Horizontal edge member for the long sides of an equipment box, used at top and bottom alike.

- It fits between two corner posts, 1,440 mm apart face to face. The posts are 30 x 30 mm and have 8 mm T-slots, in which an M8 screw head can slide.
- At the top, a cross member butts against it 385 mm from the rear end. It is held by an M8 screw whose head sits in this part; a key must reach that head from the opposite side.
- A 2 mm wall sheet needs to be held along the whole length, 8 mm deep. A barbed rubber gasket, pressed in beside the sheet, takes up the other 6 mm of an 8 mm slot.
- Users will fix instruments anywhere along it without drilling.
- Load at the top: 98 N of sliding roof, spread evenly, and three times that in a jolt.
- Outdoors. 80 a year.

Holding a sheet, a sliding screw head and instruments at any point all ask for a slot along the full length. Stock 30 x 30 profile in 6063 with 8 mm slots has one on each face and matches the posts. It only needs sawing to 1,440 mm, drilling and anodising.

Both ends of the 6.8 mm core are tapped M8, 21 mm deep. A button-head screw in each end slides into the post's slot. One 6 mm hole crosses the core 385 mm from the rear end, so a hexagon key can reach the cross member's screw. All rails get it, which leaves one part for top and bottom.

The section has about 37,000 mm4. The roof's 98 N bends it by 1.5 mm over the span. In a jolt, 294 N gives 53 N m and about 21 MPa.

CAD program (build123d, mm):

```python
"""Long rail."""

from build123d import *

BOX_L = 1500
PROFILE, SLOT_W, LIP, SLOT_INSIDE, SLOT_DEPTH, CORE_D = 30, 8.2, 2.1, 16.5, 9, 6.8  # profile 30 x 30, slot 8
POST_X = (BOX_L - PROFILE) / 2
LONG_L = BOX_L - 2 * PROFILE
SEAM_X = 200
BULKHEAD_X = 2 * SEAM_X - POST_X
PITCH = {3: 0.5, 4: 0.7, 5: 0.8, 6: 1, 8: 1.25, 10: 1.5, 12: 1.75}  # ISO 261 coarse
TAP_DRILL = {3: 2.5, 4: 3.3, 5: 4.2, 6: 5, 8: 6.8, 10: 8.5, 12: 10.2}
X, Y, Z = Vector(1, 0, 0), Vector(0, 1, 0), Vector(0, 0, 1)


def at(spot, up=Z, ahead=None):
    """A place with its z along up and its x along ahead."""
    return Location(Plane(Vector(spot), ahead or (Y if abs(Vector(up).X) > 0.9 else X), up))


def hole(spot, along, d, depth, **more):
    return {"at": tuple(Vector(spot)), "along": tuple(Vector(along)), "d": d, "depth": depth, **more}


def tapped(spot, along, size, depth, through=False, fine=None):
    pitch = fine or PITCH[size]
    return hole(spot, along, size - fine if fine else TAP_DRILL[size], depth if through else depth + 3 * pitch, tap=size, tap_depth=depth, pitch=pitch, through=through)


def drill(holes):
    """Cuts a list of holes in the part being built; a blind one ends in the drill's point."""
    tools = []
    for h in holes:
        r, depth = h.get("ream", h["d"]) / 2, h["depth"]
        side = [(r, 0)]
        if "tap" in h:
            side = [(h["tap"] / 2, 0), (h["tap"] / 2, -h["tap_depth"])] + ([] if h["through"] else [(r, -h["tap_depth"])])
        if "countersink" in h:
            side = [(h["countersink"] / 2, 0), (r, r - h["countersink"] / 2)]
        if side[-1][1] > -depth:
            side.append((r, -depth))
        side.append((0, -depth - (0 if h.get("through") else 0.6 * r)))
        tools.append(at(h["at"], -Vector(h["along"])) * Solid.revolve(Face(Wire.make_polygon([(x, 0, z) for x, z in [(0, 0), *side]])), 360, Axis.Z))
    add(tools, mode=Mode.SUBTRACT)


def end_taps(length, size, depth, start=0):
    return [tapped((0, 0, start), Z, size, depth), tapped((0, 0, start + length), -Z, size, depth)]


def profile_outline():
    face, floor = PROFILE / 2, PROFILE / 2 - SLOT_DEPTH
    half = [(floor, SLOT_W / 2), (floor + (SLOT_INSIDE - SLOT_W) / 2, SLOT_INSIDE / 2), (face - LIP, SLOT_INSIDE / 2), (face - LIP, SLOT_W / 2), (face, SLOT_W / 2), (face, face - 1)]
    side = [(x, -y) for x, y in half[::-1]] + half
    return side + [(-y, x) for x, y in side] + [(-x, -y) for x, y in side] + [(y, -x) for x, y in side]


PROFILE_OUTLINE = profile_outline()
KEY_HOLE_D = 6  # lets the hexagon key reach a joint screw's head in the slot
CORE_HALF = PROFILE / 2 - SLOT_DEPTH
LONG_RAIL_HOLES = end_taps(LONG_L, 8, 21) + [hole((CORE_HALF, 0, BULKHEAD_X + LONG_L / 2), -X, KEY_HOLE_D, 2 * CORE_HALF, through=True)]
outline = PROFILE_OUTLINE
length = LONG_L
bore = CORE_D
holes = LONG_RAIL_HOLES

with BuildPart() as part:
    with BuildSketch():
        Polygon(*outline, align=None)
        if bore:
            Circle(bore / 2, mode=Mode.SUBTRACT)
    extrude(amount=length, dir=Z)
    if holes:
        drill(holes)

result = part.part
```
